- A bearing heater rolls on two fixed rear wheels on one through axle. This part hangs the axle under a frame rail, near one wheel.
- Datum: underside of the rail's web, on the rail's centre line, directly over the axle.
- Rail: a channel 110 mm wide inside, its flanges reaching 16 mm down. The part is welded to its web.
- Axle: 12 mm diameter, level, square to the rail, 76 mm below the datum and 40 mm above the floor. It is pushed through from the side, then welded to the part on the side away from the wheel.
- Wheel: the hub's inner face is 43 mm outboard of the datum and its middle 63 mm. A 2.5 mm washer and 0.5 mm of play lie between hub and bracket.
- Nuts under the rail begin 39 mm in front of the axle line.
- Load: 850 N upwards at the wheel's middle, with a 150 kg bearing on the heater.
- The floor has drains and swarf, so keep at least 20 mm clear under the part.
- Quantity: 800 a year, two per heater.

The wheel pushes up outside the bracket, so it tries to tilt the axle as well as lift it. One plate would have to resist that in bending. Two cheeks turn it into a pair of forces, so I fold a stirrup from 4 mm S235: laser-cut, with two bends.

The washer and play put the outer cheek's face at 40 mm, and the stirrup is 80 mm wide. Its cheeks are then 76 mm apart between centres. The outer one carries about 850 × (25 + 76) / 76 = 1,130 N, which is 1,130 / (12 × 4) = 24 N/mm² in the hole.

The top is 64 mm long, 32 mm to each side of the axle, which leaves 7 mm to the nuts in front. Below a 30 mm shoulder the cheeks taper to a nose of 14 mm radius. The nose leaves 7.9 mm of metal under the hole and 26 mm to the floor. The holes are 12.2 mm, so the axle slides through and lines the cheeks up.

The part in OpenSCAD (millimetres):

```openscad
// Axle bracket. A stirrup under a rail; the axle passes through both cheeks. Origin: middle of its top.

$fn = 96;

WHEEL_D = 80;
CASTOR_H = 108;
BRACKET_W = 80;
BRACKET_L = 64;
BRACKET_T = 4;
BRACKET_SHOULDER = 30;
BRACKET_NOSE_R = 14;
BRACKET_HOLE = 12.2;
PAD_T = 8;

drop = CASTOR_H + PAD_T - WHEEL_D / 2;
height = drop + BRACKET_NOSE_R;

// A rectangle that hangs from the origin, with its two top corners rounded.
module round_top(width, height, radius) {
    hull() {
        for (side = [-1, 1])
            translate([side * (width / 2 - radius), -radius])
                circle(radius);
        translate([-width / 2, -height])
            square([width, height - radius]);
    }
}

// The section of a folded channel that lies with its web on top; radius is that of the inside of its bends.
module folded_box(width, height, thickness, radius) {
    difference() {
        round_top(width, height, radius + thickness);
        translate([0, -thickness])
            round_top(width - 2 * thickness, height, radius);
    }
}

// The outline of a cheek: square shoulders, a tapered and rounded nose, and the axle's hole.
module cheek() {
    taper = atan2(height - BRACKET_SHOULDER, BRACKET_L / 2 - BRACKET_NOSE_R);
    nose_x = BRACKET_NOSE_R - BRACKET_NOSE_R * tan(taper / 2);
    difference() {
        hull() {
            translate([-BRACKET_L / 2, -BRACKET_SHOULDER])
                square([BRACKET_L, BRACKET_SHOULDER]);
            for (side = [-1, 1])
                translate([side * nose_x, -drop])
                    circle(BRACKET_NOSE_R);
        }
        translate([0, -drop])
            circle(BRACKET_HOLE / 2);
    }
}

module bracket() {
    intersection() {
        rotate([90, 0, 0])
            linear_extrude(BRACKET_L, center = true)
                folded_box(BRACKET_W, height, BRACKET_T, BRACKET_T);
        rotate([90, 0, 90])
            linear_extrude(2 * BRACKET_W, center = true)
                cheek();
    }
}

bracket();
```
